Hung under the rear end of a slide's steel table, this block takes both end-of-stroke blows of 2,500 N. Seen from the slide's left face (x), the block's rear face (y) and the slide's base (z), the table ends at y 24 with its underside at z 48 and offers two M5 threads at x 23.5 and 45.5 and a 6 mm dowel at x 34.5, all at y 39. A 13.5 mm buffer strikes the rear face at x 44.3, z 46.9; an adjustable M17 x 1 stop sleeve passes through at x 26, z 31.7, is pushed rearwards, and is locked by a wedge plate, 14.4 wide, with an M6 screw 17.5 mm from its axis, at x 43.4, z 29.4, where a key reaches it from the rear. The room is x 13.5 to 53.2 and z 19.2 to 56, with corners rounded to 12.5 mm at the lower left, about the sleeve's axis, and up to 4.5 mm elsewhere. Above z 48.7 a rail narrows it to x 14 on the left, and ahead of y 30 a fixed post reaches up to z 39.7. Make 1,500 a year.

A constant outline with steps cut across it suits a sawn length of extrusion, milled in three set-ups. 6061-T6 keeps the moving mass low.

The head stands behind the table and reaches z 55, so the rear buffer lands fully on it. The body is 28 mm long for the M17 thread and stops short of the post. From there only a tongue, z 40.7 to 48, runs on under the table and passes 1 mm over the post.

The push on the sleeve acts 12.65 mm below the tongue's middle: 6 × 31,625 / (36.5 × 7.3²) = 98 MPa, plus 9 MPa direct. It also acts 7.75 mm to the left of the middle, which adds 6 × 19,375 / (7.3 × 36.5²) = 12 MPa: 119 MPa in all at the lower left edge. The root gets a 4 mm radius, because this load returns at every stroke; it still needs an endurance test.

The dowel places the block and takes the blows. The shoulder stands 0.2 mm off the table's end and only clocks the block, so the two do not fight. The wedge's pocket is 8 mm deep, with a 30° ramp.

The model, in build123d:

```python
"""Stop block. Its rear face lies at y = 0."""

import math
from collections import namedtuple
from build123d import *

Thread = namedtuple("Thread", "d pitch drill clear")
M5 = Thread(5, 0.8, 4.2, 5.5)
M6 = Thread(6, 1, 5, 6.6)
M17 = Thread(17, 1, 16, None)
RUN_OUT = 2  # pitches of drilled hole under a blind thread
POINT = 140  # of the drills
LEAD_IN = 0.3  # chamfer on holes and edges
END_GAP = 2  # left between hard faces when a buffer touches; the rated blow squeezes the buffer by 1.3, its cushion
WIDTH = 104
HEIGHT = 60
TOP = 59.2  # more than the block's height, so that the cuts run right through
COVER_L = 48
TABLE_Y = COVER_L + END_GAP
TABLE_T = 12
UNDERSIDE = HEIGHT - TABLE_T
FRONT_STOP_AT, FRONT_CLAMP_ANGLE = (26, 31.7), -7.5
STOP_MOUTH = 0.65  # chamfer on the sleeves' holes
STOP_LEAD = (17.1, 4.5)  # plain lead before their thread
BLOCK_Y = 26
CLAMP_POCKET_W = 14.6
CLAMP_REACH = 17.5
CLAMP_T = 8  # depth of its pocket
CLAMP_RAMP, CLAMP_FLOOR = 30, 10.5  # the pocket narrows at this angle to a floor of this width
CLAMP_THREAD = 15
BLOCK_R, BLOCK_LEFT, BLOCK_RIGHT, BLOCK_CORNER = 11.5, 15.5, 52, 4
BLOCK_TOP, BLOCK_TOP_R = 55, 1.5
BLOCK_REBATE = (17.5, 6, 2.5)  # at its upper left: x, depth, corner radius
BLOCK_GAP = 0.2  # the dowel places the block and takes the blows; its shoulder stands off the table's end and only clocks it
BLOCK_HEAD = TABLE_Y - BLOCK_Y - BLOCK_GAP  # the part behind the table
BLOCK_BODY, BLOCK_L, TONGUE_Z = 28, 47, 40.7
TONGUE_ROOT_R = 4  # every forward blow bends the tongue here; the fillet stays clear of the fixed post
BLOCK_FIX_Y, BLOCK_SCREW_X, BLOCK_DOWEL_X = 65, (23.5, 45.5), 34.5
BLOCK_BORE = (10, 3)
BLOCK_DOWEL_D = 6
DOWEL_TIGHT = 0.02
LOW = (Align.MIN, Align.MIN)


def polar(centre, radius, angle):
    return centre[0] + radius * math.cos(math.radians(angle)), centre[1] + radius * math.sin(math.radians(angle))


def rear(at, y=0, turn=0):
    """A place at (x, z) whose own z points to the rear."""
    return Pos(at[0], y, at[1]) * Rot(90, 0, 0) * Rot(0, 0, turn)


def below(x, y, z):
    return Pos(x, y, z) * Rot(180, 0, 0)


def corners(sketch, *spots):
    """The sketch's vertices nearest to these points."""
    return [sketch.vertices().sort_by_distance((*spot, 0))[0] for spot in spots]


class Bore(BasePartObject):
    """A hole down -z in steps of (diameter, depth), with a chamfered mouth; it ends flat or in the drill's point."""

    def __init__(self, *steps, mouth=LEAD_IN, point=None):
        outline, z = [(0, 0), (steps[0][0] / 2 + mouth, 0)], -mouth
        for d, depth in steps:
            outline += [(d / 2, z), (d / 2, -depth)]
            z = -depth
        outline.append((0, z - (steps[-1][0] / 2 / math.tan(math.radians(point / 2)) if point else 0)))
        with BuildPart() as tool:
            with BuildSketch(Plane.XZ):
                Polygon(*dict.fromkeys(outline), align=None)
            revolve(axis=Axis.Z)
        super().__init__(tool.part, mode=Mode.SUBTRACT)


class Tapped(Bore):
    """A blind thread, with the drilled hole under it."""

    def __init__(self, thread, depth, mouth=LEAD_IN):
        super().__init__((thread.d, depth), (thread.drill, depth + RUN_OUT * thread.pitch), mouth=mouth, point=POINT)


def block_section():
    x, z = FRONT_STOP_AT
    with BuildSketch() as section:
        Polygon((x, z - BLOCK_R), (BLOCK_RIGHT, z - BLOCK_R), (BLOCK_RIGHT, BLOCK_TOP), (BLOCK_LEFT, BLOCK_TOP), (BLOCK_LEFT, z), align=None)
        with Locations(FRONT_STOP_AT):
            Circle(BLOCK_R)
        fillet(corners(section, (BLOCK_RIGHT, z - BLOCK_R), (BLOCK_RIGHT, BLOCK_TOP)), BLOCK_CORNER)
        fillet(corners(section, (BLOCK_LEFT, BLOCK_TOP)), BLOCK_TOP_R)
    return section.sketch


def clamp_shape(width, slack=0):
    """A slot from the sleeve's axis along x, down -z, that narrows in a ramp. With slack, only the ramp's far end keeps its place."""
    with BuildPart() as shape:
        with BuildSketch():
            with Locations((CLAMP_REACH / 2, 0)):
                SlotCenterToCenter(CLAMP_REACH, width)
        extrude(amount=-CLAMP_T)
        with BuildSketch():
            with Locations(((CLAMP_REACH + slack) / 2, 0)):
                SlotCenterToCenter(CLAMP_REACH + slack, CLAMP_FLOOR - 2 * slack + 2 * CLAMP_T * math.tan(math.radians(CLAMP_RAMP)))
        extrude(amount=-CLAMP_T, taper=CLAMP_RAMP, mode=Mode.INTERSECT)
    return shape.part


FRONT_CLAMP_AT = polar(FRONT_STOP_AT, CLAMP_REACH, FRONT_CLAMP_ANGLE)

rebate_x, rebate_depth, rebate_r = BLOCK_REBATE
with BuildPart() as block:
    with BuildSketch(Plane.XZ):
        add(block_section())
    extrude(amount=-BLOCK_L)
    # The head stands behind the table, the tongue lies under it
    with BuildSketch(Plane.YZ) as steps:
        with Locations((BLOCK_HEAD, UNDERSIDE)):
            Rectangle(BLOCK_L, TOP, align=LOW)
        with Locations((BLOCK_BODY, 0)):
            Rectangle(BLOCK_L, TONGUE_Z, align=LOW)
        fillet(corners(steps, (BLOCK_BODY, TONGUE_Z)), TONGUE_ROOT_R)
    extrude(amount=WIDTH, mode=Mode.SUBTRACT)
    with BuildSketch(Plane.XZ) as rebate:
        with Locations((0, FRONT_STOP_AT[1] + 2)):
            Rectangle(rebate_x, TOP, align=LOW)
        with Locations(FRONT_STOP_AT):
            Circle(BLOCK_R, mode=Mode.SUBTRACT)
        fillet(corners(rebate, (rebate_x, TONGUE_Z)), rebate_r)
    extrude(amount=-rebate_depth, mode=Mode.SUBTRACT)
    # Front stop and its clamp
    with Locations(rear(FRONT_STOP_AT)):
        Bore(STOP_LEAD, (M17.d, BLOCK_BODY + TONGUE_ROOT_R), mouth=STOP_MOUTH)
    with Locations(rear(FRONT_STOP_AT, 0, FRONT_CLAMP_ANGLE)):
        add(clamp_shape(CLAMP_POCKET_W), mode=Mode.SUBTRACT)
    with Locations(rear(FRONT_CLAMP_AT, CLAMP_T)):
        Tapped(M6, CLAMP_THREAD)
    # Screws and dowel to the table
    with Locations(*[below(x, BLOCK_FIX_Y - BLOCK_Y, TONGUE_Z) for x in BLOCK_SCREW_X]):
        Bore(BLOCK_BORE, (M5.clear, UNDERSIDE - TONGUE_Z), mouth=0)
    with Locations((BLOCK_DOWEL_X, BLOCK_FIX_Y - BLOCK_Y, UNDERSIDE)):
        Bore((BLOCK_DOWEL_D - DOWEL_TIGHT, UNDERSIDE - TONGUE_Z))

result = block.part
```
